This bracket carries one leg of a vehicle's sprung front bumper and the switch that watches it. Positions in mm from the floor under the drive axle: x to the rear, y to the right, z up.
- Side wall: inner face at y 295, front edge at x -550. Ahead of x -430 it is open from z 170 up, and an arm swings through there, so the bracket stays below 170. One M6 screw comes from outside at x -538, z 155; one goes from inside into a thread at x -425, z 139.
- Ball slide: 35 high, its back on y 273.3, centre z 101, with M4 threads at x -567 and -412.
- The bumper leg runs outside the slide, up to z 120.5, and moves 120 rearward.
- The leg's flange stands at x -572, from y 215 outward and below z 78. A 12 mm switch at y 228, z 62 faces it from the front, held near x -600.
- Load: half of a 2 kg bumper that reaches 525 ahead of the slide's middle, and up to 45 N along the slide.
- A bulkhead stands at x -391. 300 a year.

The wall is outside the bumper leg and the slide inside it, so the bracket has to reach over the leg. A folded plate does that in one piece: down the wall, inward at z 124, then down again behind the slide. The shelf passes 3.5 above the leg.

I use 3 mm S235, laser-cut and folded with 3 mm inside radii. The load is small, about 10 N at 525, or 5 N m, and the two wall screws are 113 apart along the vehicle.

The slide's web runs on to the front and turns inward as a tab, with a 12.5 hole for the switch. Slide and switch thus keep their places to each other whatever the wall does. Between x -578 and -549 the web is cut away below z 82, which clears the flange.

The outer M6 screw goes into a pressed nut, so it can be tightened from outside. The rear one passes a 6.6 hole into the wall's own thread.

The model, in CadQuery:

```python
"""Right bumper holder."""

import cadquery as cq

plate_t = 5
heavy_t = 8
sheet_t = 3
clear = {3: 3.4, 4: 4.5, 5: 5.5, 6: 6.6, 8: 9, 10: 11, 12: 13}  # ISO 273 clearance holes
clinch_hole = {4: 5.4, 6: 8.7}
half_w = 300
inner_w = half_w - plate_t
skirt_x = -550
nose_low = 170
bay_x = -271
bay_half = 112
bay_front = bay_x - bay_half - heavy_t
hoop_z = 83
hoop_h = 75
band_t = 1.5
rubber_t = 6
hoop_r = inner_w - 1.5 - rubber_t
rail_t, rail_h, rail_l, rail_z = 12.7, 35, 200, 101
rail_x, rail_y = bay_front - 1 - rail_l / 2, hoop_r - band_t - rail_t
rail_screw_xs = (rail_x - 75, rail_x + 80)
holder_bolt = (-538, 155)
holder_rear_bolt = (-425, 139)
leg_x = -572
flange_top = 78
holder_x = -600
bumper_switch_y = 228
bumper_low_z = 62

low, web_low, web_top, shelf = hoop_z - hoop_h / 2, flange_top + 4, rail_z + rail_h / 2, hoop_z + hoop_h / 2 + 3.5
bend_r = sheet_t  # inside the bends
outer_r = bend_r + sheet_t

# Stepped sheet: web, shelf and upper flange
stepped = (
    cq.Workplane("YZ", origin=(skirt_x + 1, 0, 0))
    .moveTo(rail_y, web_low)
    .lineTo(rail_y, shelf - bend_r)
    .tangentArcPoint((bend_r, bend_r))
    .lineTo(inner_w - outer_r, shelf)
    .tangentArcPoint((outer_r, outer_r))
    .lineTo(inner_w, nose_low - 2)
    .lineTo(inner_w - sheet_t, nose_low - 2)
    .lineTo(inner_w - sheet_t, shelf + outer_r)
    .tangentArcPoint((-bend_r, -bend_r))
    .lineTo(rail_y + bend_r, shelf + sheet_t)
    .tangentArcPoint((-outer_r, -outer_r))
    .lineTo(rail_y - sheet_t, web_low)
    .close()
    .extrude(bay_front - 4 - (skirt_x + 1))
)

# Front end of the web, bent inward to carry the bumper switch
front = (
    cq.Workplane("XY", origin=(0, 0, low))
    .moveTo(skirt_x + 1, rail_y)
    .lineTo(holder_x - sheet_t + outer_r, rail_y)
    .tangentArcPoint((-outer_r, -outer_r))
    .lineTo(holder_x - sheet_t, bumper_switch_y - 15)
    .lineTo(holder_x, bumper_switch_y - 15)
    .lineTo(holder_x, rail_y - outer_r)
    .tangentArcPoint((bend_r, bend_r))
    .lineTo(skirt_x + 1, rail_y - sheet_t)
    .close()
    .extrude(web_top - low)
)

leg_notch = cq.Workplane("XY", origin=(leg_x - 6, 0, low)).box(
    skirt_x + 1 - (leg_x - 6), inner_w, web_low - low, centered=False
)

rail_holes = (
    cq.Workplane("XZ", origin=(0, rail_y, 0))
    .pushPoints([(x, rail_z) for x in rail_screw_xs])
    .circle(clear[4] / 2)
    .extrude(sheet_t)
)
clinch_bore = (
    cq.Workplane("XZ", origin=(0, inner_w, 0))
    .pushPoints([holder_bolt])
    .circle(clinch_hole[6] / 2)
    .extrude(sheet_t)
)
rear_bore = (
    cq.Workplane("XZ", origin=(0, inner_w, 0))
    .pushPoints([holder_rear_bolt])
    .circle(clear[6] / 2)
    .extrude(sheet_t)
)
switch_bore = (
    cq.Workplane("YZ", origin=(holder_x, bumper_switch_y, bumper_low_z))
    .circle(12.5 / 2)
    .extrude(-sheet_t)
)

result = (
    stepped.union(front)
    .cut(leg_notch)
    .cut(rail_holes)
    .cut(clinch_bore)
    .cut(rear_bore)
    .cut(switch_bore)
)
```
